This shaft turns the arm of a vial tray through 174° to either side and leads a 3.4 mm bundle of wires up its middle, through a bush of 8 mm outside diameter pressed into its lower mouth. Heights count from the lower face of the lower bearing: two bearings of 15 mm bore fill 0 to 5 and 17 to 22 mm; a belt pulley 8 mm long sits with its lower face at 25 mm; a cast rotor with a 13 mm bore takes the shaft from 49.5 to 58.5 mm and has a set screw. A wave washer, 0.7 mm high when pressed, must load the lower bearing from below, and the pulley and rotor must keep a fixed angle to each other. The drive gives 0.45 N·m, a hand on the arm tips the rotor with 2.1 N·m, and the yearly need is 3,000.

All the seats are concentric steps, so the spindle is turned, in 303 stainless, which cuts well and needs no plating. It is 62.5 mm long with an 8 mm bore for the bush and the wires.

A 17.5 mm collar, 3 mm thick, rests on the upper bearing's inner ring and gives the pulley its shoulder. Below the lower bearing a 14.3 mm groove takes a circlip, placed so that the washer is pressed to 0.7 mm. The diameters step down from the collar upward, 16 mm for the pulley and 13.03 mm for the rotor, so the pulley passes the rotor's seat freely before it is pressed down to the collar. The rotor's is a 0.03 mm press.

Two flats on the same side, 7 and 5.7 mm from the axis, time pulley and rotor to each other; the upper one also takes the set screw. Even if the rotor seat is counted as only 11.4 mm across, 2.1 N·m gives about 19 MPa.

CAD program (CadQuery, mm):

```python
"""Spindle, from its lower end at z = 0, which is 4 mm below the lower face of the lower bearing.
The pulley's seat is knurled, which is not drawn; the two flats time the pulley to the rotor."""

import cadquery as cq

BEARING_IN = 15
SPINDLE_L = 62.5
BORE_D = 8
COLLAR_D = 17.5
PULLEY_SEAT = 16
ROTOR_SEAT = 13
FLAT = 7
ROTOR_FLAT = 5.7
CLIP_Z, CLIP_D, CLIP_W, COLLAR_FROM, COLLAR_TO, ROTOR_FROM, TIGHT = 2.3, 14.3, 1.1, 26, 29, 53.5, 0.03
UP = (True, True, False)

spindle = cq.Workplane("XY")
for d, start, end in ((BEARING_IN, 0, CLIP_Z), (CLIP_D, CLIP_Z, CLIP_Z + CLIP_W), (BEARING_IN, CLIP_Z + CLIP_W, COLLAR_FROM),
                      (COLLAR_D, COLLAR_FROM, COLLAR_TO), (PULLEY_SEAT, COLLAR_TO, ROTOR_FROM), (ROTOR_SEAT + TIGHT, ROTOR_FROM, SPINDLE_L)):
    spindle = spindle.union(cq.Workplane("XY", origin=(0, 0, start)).circle(d / 2).extrude(end - start))

spindle = spindle.cut(cq.Workplane("XY").circle(BORE_D / 2).extrude(SPINDLE_L))
spindle = spindle.faces("<Z or >Z").edges().chamfer(0.5)

for x, z in ((-FLAT - 2, COLLAR_TO), (-ROTOR_FLAT - 2, ROTOR_FROM + 1)):
    spindle = spindle.cut(cq.Workplane("XY", origin=(x, 0, z)).box(4, PULLEY_SEAT, SPINDLE_L, centered=UP))

result = spindle
```
